- An anchor for a safety cord that catches a kiosk's opened cover or its lifted-off front panel.
- Fixed to painted steel sheet, 1.5 mm thick, in three kinds of place: under a roof, on a cover and behind a panel. Nothing may show on the sheet's other side.
- Cord end: a ring 10 mm across and 2 thick with a 4.5 mm hole, held by an M4 x 8 screw. The ring lies flat on the lug, and its centre stands 24 mm off the sheet.
- Pull: at most 25 N at rest, in the plane of the ring. On the panel it acts parallel to the sheet. A dropped panel falls 370 mm before its two cords catch it, and the jerk may near the 1 kN that a cord bears.
- Hands reach past it during repairs.
- Indoors of the housing, damp.
- 1,800 a year, six in each kiosk.

One lug serves all three places, so it is a plain angle that can be welded to any flat sheet from inside. It is laser-cut from 2 mm DC01, folded once, tumbled to take off the sharp edges and coated with its host.

The foot is 20 x 20 mm. The upright is 32 mm high and carries its hole 24 mm up. That hole is 5.4 mm, for a self-clinching M4 nut, so the cord can be screwed on with one hand. The nut's 7.9 mm body leaves 4 mm to the top edge.

The cord pulls edgewise on the upright, its stiff way. At the root, 25 x 24 / (2 x 20² / 6) = 4.5 MPa. A jerk of 1 kN, the most that the cord bears, gives 180 MPa. DC01 may yield from 140 MPa but breaks only at 270 or more, so a dropped panel can bend the lug, yet not break it. The weld and the 1.5 mm sheet under it are still to be tried by dropping a panel. The screw clamps the cord's ring, which does not turn as the cover or panel moves; the soft cord bends beside it.

CAD program (FreeCAD, mm):

```python
"""Lanyard lug. Takes a cord's eye: under the head's roof, on its cover, or behind the front panel"""

import FreeCAD as App
import Part
from FreeCAD import Vector
from math import cos, radians

T2 = 2
CLINCH_HOLE = {3: 4.2, 4: 5.4, 5: 6.4}  # seats of self-clinching nuts, and of M3 standoffs
RAIL_FOOT = 20
LANYARD_LUG, LANYARD_EYE_H = (20, 32), 24


def angle_section(t, length, w, h):
    """An L-section along x, with its outer corner on the axis: w along y, h along z."""
    x = -length / 2
    bend = 2 * t  # outer radius; the inner one is t
    outer_mid = bend - bend * cos(radians(45))
    inner_mid = bend - t * cos(radians(45))

    foot = Part.makePolygon([
        Vector(x, bend, 0),
        Vector(x, w, 0),
        Vector(x, w, t),
        Vector(x, bend, t),
    ])
    inner = Part.Arc(Vector(x, bend, t), Vector(x, inner_mid, inner_mid), Vector(x, t, bend)).toShape()
    leg = Part.makePolygon([
        Vector(x, t, bend),
        Vector(x, t, h),
        Vector(x, 0, h),
        Vector(x, 0, bend),
    ])
    outer = Part.Arc(Vector(x, 0, bend), Vector(x, outer_mid, outer_mid), Vector(x, bend, 0)).toShape()

    profile = Part.Wire(foot.Edges + [inner] + leg.Edges + [outer])
    return Part.Face(profile).extrude(Vector(length, 0, 0))


lug = angle_section(T2, LANYARD_LUG[0], RAIL_FOOT, LANYARD_LUG[1])
eye = Part.makeCylinder(CLINCH_HOLE[4] / 2, 2 * T2, Vector(0, -T2, LANYARD_EYE_H), Vector(0, 1, 0))

result = lug.cut(eye)
Part.show(result)
```
